The front skin of a welded rover hull holds the lamps and cameras and closes the hull against rain. Positions in mm: x from the middle, y from midway between the axles (front negative), z from the ground.

- Spans 518 mm between side walls; two inner walls end against its back.
- Joins the floor at y −411, underside z 126, and ends at the deck's front edge at y −423, z 341.
- Stays above a 45° line that rises forward from the tyre's contact point at y −386, and behind y −600.
- Two lamps on an upright face, at x ±158, z 279: lens 132 × 26, M4 screws 150 apart, sealed from behind on a 140 × 34 frame.
- Two cameras with 12 mm barrels at x ±66, z 259.
- Outside, a bezel on a sponge gasket surrounds each lamp and its camera and covers their screw holes; the M4 screws have nylon washers under their heads.
- A cover held by M5 screws at x ±103: two at y −458, z 334, and two at y −482, z 166.
- No water through any thread. 50 a year.

One folded sheet gives the fewest seams to seal, so the nose is 3 mm 5052-H32, laser-cut, folded three times with a 3 mm inside radius, and welded into the hull.

The lamps want an upright face. I put it at y −545, from z 222 to 316, which leaves flat metal all round the lamp's seal. From its top the sheet slopes back to the deck's edge.

Below, it rakes back to the floor. A square corner at y −545 and z 126 would stand only 38° above the tyre's contact point and miss the 45° line; the raked chin stands at 54°. The last fold is at y −438, so about 25 mm of level sheet separates its bend from the floor's weld.

The lamp windows are 133 × 27 mm, 0.5 mm clear of the lens all round. Camera holes are 12.4 mm and lamp screw holes 4.5 mm. Both lie outside the lamp's own seal, so the bezel's gasket and the nylon washers must keep the rain out of them. The cover's four points are 6.4 mm holes for clinch nuts with closed ends, which keep water out.

CAD program (FreeCAD, mm):

```python
"""Nose."""

import FreeCAD as App
import Part
from FreeCAD import Vector

HULL_X = 263
WALL_T, SHELL_T, SHELL_R = 4, 3, 3  # walls and top frame; floor, nose and tail, and their bend radius
INSIDE_X = HULL_X - WALL_T
FLOOR_Z = 126
DECK_Z = 341
END_Y = 545
CREASE_Y = 423
RAKE_Y = 438
FLOOR_Y = 411
CHIN_Z, BROW_Z = 222, 316
NOSE_LINE = [(-CREASE_Y, DECK_Z), (-END_Y, BROW_Z), (-END_Y, CHIN_Z), (-RAKE_Y, FLOOR_Z), (-FLOOR_Y, FLOOR_Z)]
NOSE_SCREW_X, NOSE_SCREW_DOWN = 103, (36, 84)  # down the top slope, and down the rake from the chin
LAMP_X = 158
LAMP_Z = 279
LENS_SIZE = (132, 26)
LAMP_SCREW_PITCH = 150
CAMERA_X = 66
CAMERA_Z = 259
CLEAR = {3: 3.4, 4: 4.5, 5: 5.5, 6: 6.6, 8: 9, 10: 11}
CLINCH = (6.4, 8.7, 2)  # M5: shank, body, height


def beside(line, distance):
    """The line that runs that far to the left of the given one."""
    ways = [Vector(b[0] - a[0], b[1] - a[1], 0).normalize() for a, b in zip(line, line[1:])]
    lefts = [Vector(-w.y, w.x, 0) for w in ways]
    mitres = [lefts[0], *((a + b) * (1 / (1 + a.dot(b))) for a, b in zip(lefts, lefts[1:])), lefts[-1]]
    return [(p[0] + m.x * distance, p[1] + m.y * distance) for p, m in zip(line, mitres)]


def bend_edges(shape, corners):
    """The edges across the sheet at those corners of its side view."""
    return [e for e in shape.Edges if any((e.CenterOfMass - Vector(0, y, z)).Length < 0.01 for y, z in corners)]


def folded_sheet(line, thickness, radius, half_width):
    """A sheet that is folded to the left along the line, with that radius inside its bends."""
    back = beside(line, thickness)
    points = [Vector(-half_width, y, z) for y, z in line + back[::-1]]
    section = Part.Face(Part.makePolygon(points + points[:1]))
    sheet = section.extrude(Vector(2 * half_width, 0, 0))
    sheet = sheet.makeFillet(radius, bend_edges(sheet, back[1:-1]))
    return sheet.makeFillet(radius + thickness, bend_edges(sheet, line[1:-1]))


def facet(line, index):
    """The outside of one straight of a side view: origin at its start, y along it, z out of the metal."""
    (y0, z0), (y1, z1) = line[index : index + 2]
    turn = App.Rotation(Vector(-1, 0, 0), Vector(0, y1 - y0, z1 - z0), Vector(0, z1 - z0, y0 - y1), "ZXY")
    return App.Placement(Vector(0, y0, z0), turn)


LAMP_SCREWS = [(LAMP_X + way * LAMP_SCREW_PITCH / 2, LAMP_Z) for way in (-1, 1)]

CUT_L = 3 * SHELL_T  # through the sheet, with room on both sides
CUT_Y = -END_Y - SHELL_T

nose = folded_sheet(NOSE_LINE, SHELL_T, SHELL_R, INSIDE_X)

# lamp and camera openings in the front
lens_x, lens_z = LENS_SIZE[0] + 1, LENS_SIZE[1] + 1
lens = Part.makeBox(lens_x, CUT_L, lens_z, Vector(LAMP_X - lens_x / 2, CUT_Y, LAMP_Z - lens_z / 2))
lens = lens.makeFillet(6.5, [e for e in lens.Edges if e.BoundBox.YLength > 1])
openings = [lens]
for x, z in LAMP_SCREWS:
    openings.append(Part.makeCylinder(CLEAR[4] / 2, CUT_L, Vector(x, CUT_Y, z), Vector(0, 1, 0)))
openings.append(Part.makeCylinder(12.4 / 2, CUT_L, Vector(CAMERA_X, CUT_Y, CAMERA_Z), Vector(0, 1, 0)))
openings += [o.mirror(Vector(0, 0, 0), Vector(1, 0, 0)) for o in openings]

# clinch nut holes in the slopes
for k, down in zip((0, 2), NOSE_SCREW_DOWN):
    for way in (-1, 1):
        hole = Part.makeCylinder(CLINCH[0] / 2, CUT_L)
        spot = App.Placement(Vector(way * NOSE_SCREW_X, down, -2 * SHELL_T), App.Rotation())
        hole.Placement = facet(NOSE_LINE, k) * spot
        openings.append(hole)

for opening in openings:
    nose = nose.cut(opening)

result = nose
Part.show(result)
```
